- Job: the long member on each side of a mobile robot's welded chassis. Datum: the middle of its length, on its centre line; x runs forward.
- End members, 30 mm square, close the frame; their inner faces stand at x ±431.
- Four cross members, 30 mm square, are welded to the inner side at x ±118 and ±314, flush above and below.
- A bumper rail is bolted on from below with M6 at x ±130 and ±360.
- A cover is held on the outer side by two M3 screws, 7 mm above the centre line: at x -33 and +212 on both sides of the robot.
- Load: 1,200 N spread along it, carried mainly at x -118 and +314.
- Dry indoor use; painted with the frame.
- 80 a year, left and right together.

The cross members set the height, so I take 30 x 30 x 2 square tube in S235, which welds easily and needs only sawing and drilling. It is cut to 862 mm to fit between the end members.

The worst bending is over the support at x -118, where 313 mm of tube overhangs behind. That length carries 436 N, which makes 68 N m. The plain section, with its rounded corners, has 1.86 cm³, so the stress is 37 MPa, and about 43 at the bolt hole close by. S235 yields at 235.

A 2 mm wall gives an M6 thread only two turns. The holes are therefore 9 mm for M6 rivet nuts and 5 mm for M3 ones, through one wall only.

The cover's screws are not symmetrical about the middle. I drill all four places, ±33 and ±212, so that the same tube, turned end for end, serves the other side. Two holes in each tube stay empty.

The part in build123d (millimetres):

```python
"""Side tube."""

from build123d import *

SILL_CLIPS = [(33, 162), (278, 162)]
RAIL_BOLTS = (-360, -130, 130, 360)
AXLE_X, TUBE, TUBE_WALL, TUBE_R, FRAME_Z = 66, 30, 2, 3, 155
END_TUBE = 446
RIVET_NUT = {3: 5, 4: 6, 6: 9}
X, Y, Z = Vector(1, 0, 0), Vector(0, 1, 0), Vector(0, 0, 1)
SIDES = (1, -1)
UP = (Align.CENTER, Align.CENTER, Align.MIN)
CUT = Mode.SUBTRACT


def outline(*corners):
    """A face through corners (x, y) or (x, y, radius)."""
    with BuildSketch(mode=Mode.PRIVATE) as face:
        Polygon(*[c[:2] for c in corners], align=None)
        for x, y, r in [c for c in corners if len(c) == 3 and c[2]]:
            fillet(face.vertices().sort_by_distance((x, y, 0))[0], r)
    return face.sketch


def rect(x0, x1, y0, y1, r=0):
    return outline((x0, y0, r), (x1, y0, r), (x1, y1, r), (x0, y1, r))


def pad(w, h, r=0, x=0, y=0):
    return rect(x - w / 2, x + w / 2, y - h / 2, y + h / 2, r)


def prism(face, axis, start, end, mode=Mode.ADD):
    """Extrudes a sketch along an axis. Its coordinates are (y, z) for X, (x, z) for Y and (x, y) for Z."""
    plane = Plane.YZ.offset(start) if axis is X else Plane.XZ.offset(-start) if axis is Y else Plane.XY.offset(start)
    extrude(plane * face, amount=abs(end - start), dir=axis if end > start else -axis, mode=mode)


def facing(point, way):
    """The place at point whose Z points along way."""
    return Location(Plane(point, z_dir=way))


def holes(points, way, d, depth, sink=0):
    """Holes that start at points and run along way; sink is the width of a 90 degree countersink."""
    with Locations(*[facing(p, way) for p in points]):
        Cylinder(d / 2, depth, align=UP, mode=CUT)
        if sink:
            Cone(sink / 2, d / 2, (sink - d) / 2, align=UP, mode=CUT)


def square_tube(axis, length):
    prism(pad(TUBE, TUBE, TUBE_R), axis, -length / 2, length / 2)
    prism(pad(TUBE - 2 * TUBE_WALL, TUBE - 2 * TUBE_WALL, TUBE_R - TUBE_WALL), axis, -length / 2, length / 2, CUT)


with BuildPart() as part:
    square_tube(X, 2 * END_TUBE - TUBE)
    holes([(x, 0, -TUBE / 2) for x in RAIL_BOLTS], Z, RIVET_NUT[6], TUBE_WALL)
    holes([(s * (x - AXLE_X), TUBE / 2, z - FRAME_Z) for x, z in SILL_CLIPS for s in SIDES], -Y, RIVET_NUT[3], TUBE_WALL)

result = part.part
```
